This piece holds a 10 mm ceramic ball down in its socket, without play, while the ball's stem swings 25° any way. Datum: ball centre, z along the stem.

- Seat: face at z = −2.5, 28 mm across, with a spigot 12.47 mm across up to z = 0.
- Three shoulder screws stand on that face at 9.5 mm radius (30°, 150°, 270°): shoulder 3 mm, head 5 mm with its underside at z = 1.5.
- Round each shoulder sits a spring 4.2 mm across, which gives 7 N at 3 mm length.
- Three M3 heads, 5.5 mm across, bear on the seat at 11 mm radius (90°, 210°, 330°) and must stay reachable.
- Stem neck: 3.96 mm. In some joints a 2 mm pin reaches x = 7.5 and swings 15° up and down.
- A rod's end, 16 mm across, stands square to the stem 8.3 mm from the ball's centre and swings with it.
- A hard pull may lift the ball 0.3 mm at most.
- Keep inside a 31 mm pocket and short of y = −13.5, where another joint stands.
- 720 a year; dry air.

The cap has to float, so that springs and not machining tolerances set the pressure on the ball. It stands 0.2 mm clear of the seat. A 60° cone touches the ball 2.5 mm above its centre, and three springs at 7 N give 21 N.

Each spring sits in a 4.4 mm pocket whose floor is 3 mm under the screw head. The ledge round the pocket lies 0.15 mm below the head. A hard pull closes that gap, and then the heads carry it.

It is turned from 303 stainless, which cuts freely and needs no coating in dry air. The socket centres the ball, and the cone centres the cap on the ball. The 12.6 mm register and the cone are bored in one chucking, so the register stands 0.065 mm clear of the spigot all round.

The throat is 7.9 mm and opens to 11 mm, which clears the neck at 25°. The domed top then stays 0.6 mm clear of the rod's end. Milled notches, 6.2 mm wide, leave the M3 heads free. A slot gives the pin its swing. A flat at 12.6 mm keeps the 28 mm body off the next joint.

The part in OpenSCAD (millimetres):

```openscad
// Joint cap. It floats on three shoulder screws, each with a spring in a pocket whose rim is the lift stop; the joint's fixing screws pass it and bear on the seat.

$fn = 96;
eps = 0.01;

EDGE = 0.3;
BALL_D = 10;
PIN_SLOT_W = 2.5;
PIN_SLOT_R = [5.2, 7];
PIN_SLOT_H = 3.1;
JOINT_D = 28;
JOINT_SPLIT = -2.5;
CAP_FLAT = 12.6;
SEAT_BALL_R = BALL_D / 2 + 0.01;
// the cap stands clear of the seat, and its cone rides on the ball
CAP_GAP = 0.2;
CAP_REGISTER_D = 12.6;
CAP_CONE = 30;
CAP_RIM_Z = 0.8;
CAP_TOP_Z = 5.5;
CAP_TOP_D = 12;
CAP_DOME_R = 20;
CAP_THROAT_D = 7.9;
CAP_MOUTH_D = 11;
JOINT_SCREW_R = 11;
JOINT_NOTCH_W = 6.2;
JOINT_SCREW_ANGLES = [90, 210, 330];
CAP_SCREW_ANGLES = [30, 150, 270];
CAP_SCREW_R = 9.5;
CAP_NOTCH_W = 5.4;
CAP_SHOULDER = [3, 4];
CAP_HOLE_D = 3.3;
CAP_LIFT = 0.15;  // a pull on the strut lifts the cap this far, and then the screws' heads carry it
CAP_SPRING_ROOM_D = 4.4;
CAP_SPRING_L = 3;
CAP_SCREW_Z = JOINT_SPLIT + CAP_SHOULDER[1];
CAP_LEDGE_Z = CAP_SCREW_Z - CAP_LIFT;
CAP_SPRING_Z = CAP_SCREW_Z - CAP_SPRING_L;

CAP_Z = JOINT_SPLIT + CAP_GAP;
CAP_APEX = SEAT_BALL_R / sin(CAP_CONE);
CAP_SLOPE = tan(CAP_CONE);

// The points between a and b on a counterclockwise arc of radius r.
function arc(a, b, r, n = 24) =
    let (
        d = b - a,
        l = norm(d),
        c = (a + b) / 2 + [-d[1], d[0]] / l * sqrt(r * r - l * l / 4),
        start = atan2(a[1] - c[1], a[0] - c[0]),
        sweep = 2 * asin(l / 2 / r)
    )
    [for (i = [1 : n - 1]) c + r * [cos(start + sweep * i / n), sin(start + sweep * i / n)]];

CAP_RIM = [JOINT_D / 2, CAP_RIM_Z];
CAP_TOP = [CAP_TOP_D / 2, CAP_TOP_Z];
CAP_OUTSIDE = concat(
    [[JOINT_D / 2 - EDGE, CAP_Z], [JOINT_D / 2, CAP_Z + EDGE], CAP_RIM],
    arc(CAP_RIM, CAP_TOP, CAP_DOME_R),
    [CAP_TOP]
);
// from the mouth down to the register
CAP_INSIDE = [
    [CAP_MOUTH_D / 2, CAP_TOP_Z],
    [CAP_THROAT_D / 2, CAP_APEX - CAP_THROAT_D / 2 / CAP_SLOPE],
    [(CAP_APEX - CAP_GAP) * CAP_SLOPE, CAP_GAP],
    [CAP_REGISTER_D / 2, CAP_GAP],
    [CAP_REGISTER_D / 2, CAP_Z + EDGE],
    [CAP_REGISTER_D / 2 + EDGE, CAP_Z]
];

// A slot of width w along x, its end centres at r0 and r1.
module slot(r0, r1, w) {
    hull()
        for (r = [r0, r1])
            translate([r, 0])
                circle(d = w);
}

// The way for the ball's pin, half in the seat and half in the cap.
module pin_slot() {
    translate([0, 0, -PIN_SLOT_H])
        linear_extrude(2 * PIN_SLOT_H)
            slot(PIN_SLOT_R[0], PIN_SLOT_R[1], PIN_SLOT_W);
}

module joint_screw_notch() {
    translate([0, 0, -CAP_TOP_Z])
        linear_extrude(2 * CAP_TOP_Z + 1)
            slot(JOINT_SCREW_R, JOINT_SCREW_R + JOINT_NOTCH_W, JOINT_NOTCH_W);
}

module cap_screw_pocket() {
    translate([0, 0, CAP_LEDGE_Z])
        linear_extrude(CAP_TOP_Z)
            slot(CAP_SCREW_R, CAP_SCREW_R + JOINT_NOTCH_W, CAP_NOTCH_W);
    translate([CAP_SCREW_R, 0, CAP_SPRING_Z])
        cylinder(d = CAP_SPRING_ROOM_D, h = CAP_LEDGE_Z - CAP_SPRING_Z + eps);
    translate([CAP_SCREW_R, 0, CAP_Z - 1])
        cylinder(d = CAP_HOLE_D, h = CAP_LEDGE_Z - CAP_Z + 1);
}

module cap() {
    difference() {
        rotate_extrude()
            polygon(concat(CAP_OUTSIDE, CAP_INSIDE));
        for (a = JOINT_SCREW_ANGLES)
            rotate(a)
                joint_screw_notch();
        for (a = CAP_SCREW_ANGLES)
            rotate(a)
                cap_screw_pocket();
        pin_slot();
        translate([-JOINT_D, -CAP_FLAT - JOINT_D, -JOINT_D / 2])
            cube([2 * JOINT_D, JOINT_D, JOINT_D]);
    }
}

cap();
```
